Please design the body of a DN80 water butterfly valve, 3,000 a year. Datum: bore centre, line along y, stem along z.

- PN16 pipe flanges, 46 mm apart: M16 bolts from each side, eight on a 160 mm circle, straddling z.
- Rubber liner: its back is 94 mm across over 32 mm, with a central tongue 98 x 8 mm; its rims are 123.4 mm across.
- Bushes: 16 mm across at z 49.1 to 64.1 and -49.1 to -74.1; 18 mm at 136 to 151.
- Stem, 13.97 mm, fitted from above: its O-rings stand at 14.8 mm; the lower one seals in the body at z 116. An M6 screw from the front holds it at 126.
- M20 x 1.5 plug with a 25 mm collar, sealing at -92.
- Actuator: ISO 5211 F05 face at 155, screws from below.
- Tag plate, 24 x 35 mm, glued to a pad on the front at y -19.5, its middle at z 92.5.

Each 16 mm bush takes 3.9 kN; the F05 face takes 63 N m. Line 16 bar; damp air, -20 to 80 °C.

The liner keeps water off the body, so ductile iron with an epoxy coat will do. It is sand cast, parted through the stem axis, with 1.5 degrees of draft on ring and lugs.

Lugs 36 mm thick are tapped right through, which gives each side's bolt about 17.5 mm of thread. A 32 mm wide rib with an 8 mm groove locates the liner; 124 mm recesses take its rims.

The stem bore is stepped for assembly. A 16 mm bore runs from the foot to z 64.1, so both bush seats are reamed in line. Above it, a 14.3 mm land squeezes the 1.8 mm O-ring by 14%. From z 121.6 the bore is 15 mm, so the O-ring passes the screw's hole without touching its edge. The 18 mm seat ends on a shoulder at 136.

The top flange is 65 mm across and 10 mm thick, with 7 mm holes and flat seats for the screws beneath.

The part in CadQuery (millimetres):

```python
"""Body."""

import math
import cadquery as cq

M6 = (6, 1, 5)
M16 = (16, 2, 14)
M20_FINE = (20, 1.5, 18.5)
DRAFT = 1.5
FACE_TO_FACE = 46  # EN 558 series 20
RING_R = 66.5
LUGS, LUG_CIRCLE = 8, 160  # EN 1092 PN16
LUG_R, LUG_L, LUG_FLARE, LUG_SINK = 15, 32, 6, 17
LUG_T = 36  # tapped through, for a stud or a bolt from each side
BRIDGE_TOP = 86.5  # the web between the two top lugs
BRIDGE_R = 12
EDGE_R, ROOT_R, EDGE_BREAK = 2, 3.5, 0.8
FOOT, FOOT_D = 98, 38
NECK_D, NECK_BASE_D, NECK_FLAT, NECK_WAIST = 35, 40, 15.5, 115
TAG_W = 24
TAG_H = 35
TAG_Z = 92.5
TAG_Y = 19.5
BOSS_D, BOSS_Y, BOSS_Z = 15, 18.5, 126
TOP, FLANGE_D, FLANGE_T = 155, 65, 10  # ISO 5211 F05
F05 = 50
FLANGE_HOLE = 7
CENTRING_D = 35
CENTRING_DEPTH = 3.5
RELIEF_D, RELIEF_H, RELIEF_AT = 50, 9, (34, 22)  # seats for the mounting screws
SEAT_D, RIB_W, KEY_D, KEY_W = 94, 32, 98, 8  # the rib and groove that hold the liner
RECESS_D = 124
BUSH_D = 16
BUSH_L = 15
BUSH_Z = 49.1
TOP_BUSH_Z = TOP - CENTRING_DEPTH - 0.5 - BUSH_L
TOP_BUSH_D = 18
NECK_BORE, LAND_D, LAND_Z = 15, 14.3, 121  # the stem's O-ring passes the screw's hole untouched, and seals below it
PLUG_SEAT_D, PLUG_SEAT, PLUG_TAP = 26, 6, 21.5


def tan(degrees):
    return math.tan(math.radians(degrees))


def polar(radius, degrees):
    return cq.Vector(radius * math.cos(math.radians(degrees)), radius * math.sin(math.radians(degrees)))


def drill_depth(thread, depth):
    return round(depth + 1.6 * thread[1], 1)


def single_lug():
    """The front half of a lug that points along +X."""
    flank = polar(LUG_R, 90 - LUG_FLARE) + cq.Vector(LUG_CIRCLE / 2, 0)
    root = flank + polar(LUG_L, 180 - LUG_FLARE)
    return (
        cq.Workplane("XZ")
        .moveTo(root.x, -root.y)
        .lineTo(flank.x, -flank.y)
        .threePointArc((LUG_CIRCLE / 2 + LUG_R, 0), (flank.x, flank.y))
        .lineTo(root.x, root.y)
        .close()
        .extrude(LUG_T / 2, taper=DRAFT)
        .faces("<Y").edges("not <X").fillet(EDGE_R)
    )


def bridged_lugs():
    """The front half of the two top lugs and the web between them."""
    turn = 90 - 180 / LUGS
    centre = polar(LUG_CIRCLE / 2, turn)
    tip = polar(LUG_CIRCLE / 2 + LUG_R, turn)
    flank = centre + polar(LUG_R, turn - 90 + LUG_FLARE)
    root = flank + polar(LUG_L, turn + 180 + LUG_FLARE)
    # the round between the web and the lug touches both
    rise = BRIDGE_TOP + BRIDGE_R - centre.y
    run = math.sqrt((LUG_R + BRIDGE_R) ** 2 - rise**2)
    web_x = centre.x - run
    touch = centre + cq.Vector(-run, rise) * (LUG_R / (LUG_R + BRIDGE_R))
    return (
        cq.Workplane("XZ")
        .moveTo(root.x, root.y)
        .lineTo(flank.x, flank.y)
        .threePointArc((tip.x, tip.y), (touch.x, touch.y))
        .tangentArcPoint((web_x, BRIDGE_TOP), relative=False)
        .lineTo(-web_x, BRIDGE_TOP)
        .tangentArcPoint((-touch.x, touch.y), relative=False)
        .threePointArc((-tip.x, tip.y), (-flank.x, flank.y))
        .lineTo(-root.x, root.y)
        .close()
        .extrude(LUG_T / 2, taper=DRAFT)
        .faces("<Y").edges("not <Z").fillet(EDGE_R)
    )


def body_casting():
    """The body's outer form, before any hole is cut."""
    half, underside = FACE_TO_FACE / 2, TOP - FLANGE_T - 0.5

    lug = single_lug()
    lugs = bridged_lugs()
    for i in range(3, LUGS + 1):
        lugs = lugs.union(lug.rotate((0, 0, 0), (0, -1, 0), (i + 0.5) * 360 / LUGS))
    lugs = lugs.union(lugs.mirror("XZ"))

    lean = half * tan(DRAFT)
    ring = (
        cq.Workplane("XY")
        .polyline([(0, -half), (RING_R - lean, -half), (RING_R, 0), (RING_R - lean, half), (0, half)])
        .close()
        .revolve(360, (0, 0, 0), (0, 1, 0))
    )
    # the roots of the lugs, where they meet the ring's drafted outside
    body = (
        lugs.union(ring)
        .edges()
        .filter(
            lambda e: abs(e.Center().y) > 0.1
            and all(RING_R - 0.5 < math.hypot(v.X, v.Z) < RING_R + 0.01 for v in e.Vertices())
        )
        .fillet(ROOT_R)
    )

    base = BRIDGE_TOP - 3
    neck = (
        cq.Workplane("XZ")
        .moveTo(NECK_BASE_D / 2, base)
        .lineTo(0, base)
        .lineTo(0, TOP - 1)
        .lineTo(NECK_D / 2, TOP - 1)
        .lineTo(NECK_D / 2, NECK_WAIST)
        .tangentArcPoint((NECK_BASE_D / 2, base), relative=False)
        .close()
        .revolve(360, (0, 0, 0), (0, 1, 0))
        .intersect(cq.Workplane("XY").box(FLANGE_D, 2 * NECK_FLAT, 2 * TOP))
    )
    flange = (
        cq.Workplane("XZ")
        .polyline([(0, TOP), (0, underside - 3.5), (FLANGE_D / 2, underside), (FLANGE_D / 2, TOP)])
        .close()
        .revolve(360, (0, 0, 0), (0, 1, 0))
        .edges("%CIRCLE").edges("<Z").fillet(1.2)
    )
    body = (
        body.union(neck)
        .union(flange)
        .edges(cq.selectors.BoxSelector((-20, -20, underside - 3.5), (20, 20, underside), boundingbox=True))
        .fillet(EDGE_R)
    )

    foot = cq.Workplane("XY", origin=(0, 0, -FOOT)).circle(FOOT_D / 2).extrude(FOOT - RECESS_D / 2)

    tag_l = TAG_H + 17
    tag = (
        cq.Workplane("XZ", origin=(0, 0, TAG_Z + TAG_H / 2 + 2.5 - tag_l / 2))
        .placeSketch(cq.Sketch().rect(TAG_W + 4.5, tag_l).vertices().fillet(3))
        .extrude(TAG_Y, taper=2)
        .faces("<Y").edges().fillet(1)
    )
    boss = (
        cq.Workplane("XZ", origin=(0, 1 - NECK_FLAT, BOSS_Z))
        .circle(BOSS_D / 2)
        .extrude(BOSS_Y - NECK_FLAT + 1, taper=10)
        .faces("<Y").edges().fillet(1.5)
    )
    return (
        body.union(foot)
        .union(tag)
        .union(boss)
        .edges(
            cq.selectors.BoxSelector(
                (-BOSS_D / 2, -NECK_FLAT - 0.5, BOSS_Z - BOSS_D / 2),
                (BOSS_D / 2, -NECK_FLAT + 0.5, BOSS_Z + BOSS_D / 2),
                boundingbox=True,
            )
        )
        .fillet(1)
    )


half = FACE_TO_FACE / 2
body = body_casting().faces("<Y or >Y or <Z").edges().chamfer(EDGE_BREAK)

body = body.cut(cq.Workplane("XZ").circle(SEAT_D / 2).extrude(FACE_TO_FACE, both=True))
body = body.cut(cq.Workplane("XZ").circle(KEY_D / 2).extrude(KEY_W / 2, both=True))
for face, side in (("XZ", -1), ("ZX", 1)):
    body = body.cut(
        cq.Workplane(face, origin=(0, side * half, 0)).circle(RECESS_D / 2).extrude(-(half - RIB_W / 2))
    )
    body = (
        body.copyWorkplane(cq.Workplane(face, origin=(0, side * LUG_T / 2, 0)))
        .polarArray(LUG_CIRCLE / 2, 180 / LUGS, 360, LUGS)
        .cskHole(M16[0], LUG_SINK, 90, depth=LUG_T / 2)
    )

# the stem's bore: each bush of the neck goes in from its own end, against a shoulder
seat, land, neck, top_seat, floor = BUSH_D / 2, LAND_D / 2, NECK_BORE / 2, TOP_BUSH_D / 2, TOP - CENTRING_DEPTH
bore = (
    cq.Workplane("XZ")
    .polyline([
        (0, -FOOT), (seat, -FOOT), (seat, BUSH_Z + BUSH_L), (land, BUSH_Z + BUSH_L), (land, LAND_Z),
        (neck, LAND_Z + 0.6), (neck, TOP_BUSH_Z), (top_seat, TOP_BUSH_Z), (top_seat, floor - 0.5),
        (top_seat + 0.3, floor), (CENTRING_D / 2, floor), (CENTRING_D / 2, TOP), (0, TOP),
    ])
    .close()
    .revolve(360, (0, 0, 0), (0, 1, 0))
)
body = body.cut(bore)

body = (
    body.copyWorkplane(cq.Workplane("XY", origin=(0, 0, TOP)))
    .polarArray(F05 / 2, 45, 360, 4)
    .hole(FLANGE_HOLE, FLANGE_T + 3)
)
body = (
    body.copyWorkplane(cq.Workplane("XY", origin=(0, 0, TOP - FLANGE_T)))
    .rarray(2 * RELIEF_AT[0], 2 * RELIEF_AT[1], 2, 2)
    .hole(RELIEF_D, RELIEF_H)
)

# the plug's seat and its blind thread, with room under the tap
for d, depth in (
    (PLUG_SEAT_D, PLUG_SEAT),
    (M20_FINE[0], PLUG_TAP),
    (M20_FINE[2], drill_depth(M20_FINE, PLUG_TAP)),
):
    body = body.cut(cq.Workplane("XY", origin=(0, 0, -FOOT)).circle(d / 2).extrude(depth))

body = body.cut(cq.Workplane("XZ", origin=(0, 0, BOSS_Z)).circle(M6[0] / 2).extrude(BOSS_Y))

result = body
```
